This pin joins a balancer's rod to a fork on a robot's lower arm, and must come out again for service. From the fork's outer face, which has four M8 threads on Ø76, the first lug is 52 mm deep; the rod's bronze bush, of 40 mm bore and 53 mm width, is centred at 84 mm; the second lug begins at 116 and is bored to 146, both lugs at Ø40 H7. The bush pulls with up to 42 kN and swings on the pin through about 200° among oil and scale, and it must be greased from outside; 400 pins are needed a year.

The shank is 39.96 mm in diameter and 144 mm long, so it enters the second lug by 28 mm. With the 42 kN spread over the bush and the lugs bearing at their middles, bending is about 0.8 kN·m, or some 130 MPa before the notch effect of the grease hole. C45 carries that, and its journal can be induction hardened and ground for the bronze to run on.

A cap of Ø104 × 10 mm is turned in one piece with the shank. Four M8 screws through it keep the pin from turning or creeping out, so all the sliding happens in the bush. The balancer's springs never let go of the pin: even with the arm upright they pull with 11 kN. So before the screws come out, the arm is set upright and propped, and a jack at the rear of the balancer holds its piston until the rod is slack. Then the pin is drawn from one side.

The cap's centre has an M10 × 1 thread for a grease nipple. An 8.5 mm hole leads from there along the axis, and a 4 mm cross hole opens 84 mm down, at the middle of the bush.

The model, in FreeCAD:

```python
"""Rod pin."""

import math
import FreeCAD as App
import Part
from FreeCAD import Vector

PLAY = 0.04
CLEARANCE = {3: 3.4, 4: 4.5, 5: 5.5, 6: 6.6, 8: 9, 10: 11, 12: 13.5, 16: 17.5, 20: 22}


def polar(radius, angle):
    return radius * math.cos(math.radians(angle)), radius * math.sin(math.radians(angle))


def ring(d, count, first=None):
    """Spots on a bolt circle; they straddle the x axis unless the first angle is given."""
    return tuple(polar(d / 2, (180 / count if first is None else first) + 360 * k / count) for k in range(count))


PIN_D, PIN_CAP, PIN_SPOTS = 40, (104, 10), ring(76, 4)
FORK_GAP = 32
LUG_T = 52
ROD_PIN_L = 144
EDGE = 1


def pin_cuts(bush_z):
    """Screw holes, and the way of the grease from the cap to the middle of the bush."""
    top = PIN_CAP[1]
    holes = [Part.makeCylinder(CLEARANCE[8] / 2, top + 1, Vector(x, y, 0)) for x, y in PIN_SPOTS]

    d, bottom = 8.5, bush_z - 3
    drill = Part.makeCylinder(d / 2, top + 1 - bottom, Vector(0, 0, bottom))
    tip = Part.makeCone(0, d / 2, 0.3 * d, Vector(0, 0, bottom - 0.3 * d))
    nipple = Part.makeCylinder(10 / 2, 10 + 1, Vector(0, 0, top - 10))
    outlet = Part.makeCylinder(4 / 2, 17 + 1, Vector(0, PIN_D / 2 - 17, bush_z), Vector(0, 1, 0))
    return holes + [drill.multiFuse([tip, nipple, outlet])]


pin = Part.makeCylinder((PIN_D - PLAY) / 2, ROD_PIN_L, Vector(0, 0, -ROD_PIN_L))
pin = pin.makeChamfer(EDGE, [e for e in pin.Edges if abs(e.CenterOfMass.z + ROD_PIN_L) < 1e-6])

cap = Part.makeCylinder(PIN_CAP[0] / 2, PIN_CAP[1])
cap = cap.makeChamfer(EDGE, [e for e in cap.Edges if isinstance(e.Curve, Part.Circle)])

result = pin.fuse(cap).removeSplitter()
for cutter in pin_cuts(-LUG_T - FORK_GAP):
    result = result.cut(cutter)
result = result.removeSplitter()
Part.show(result)
```
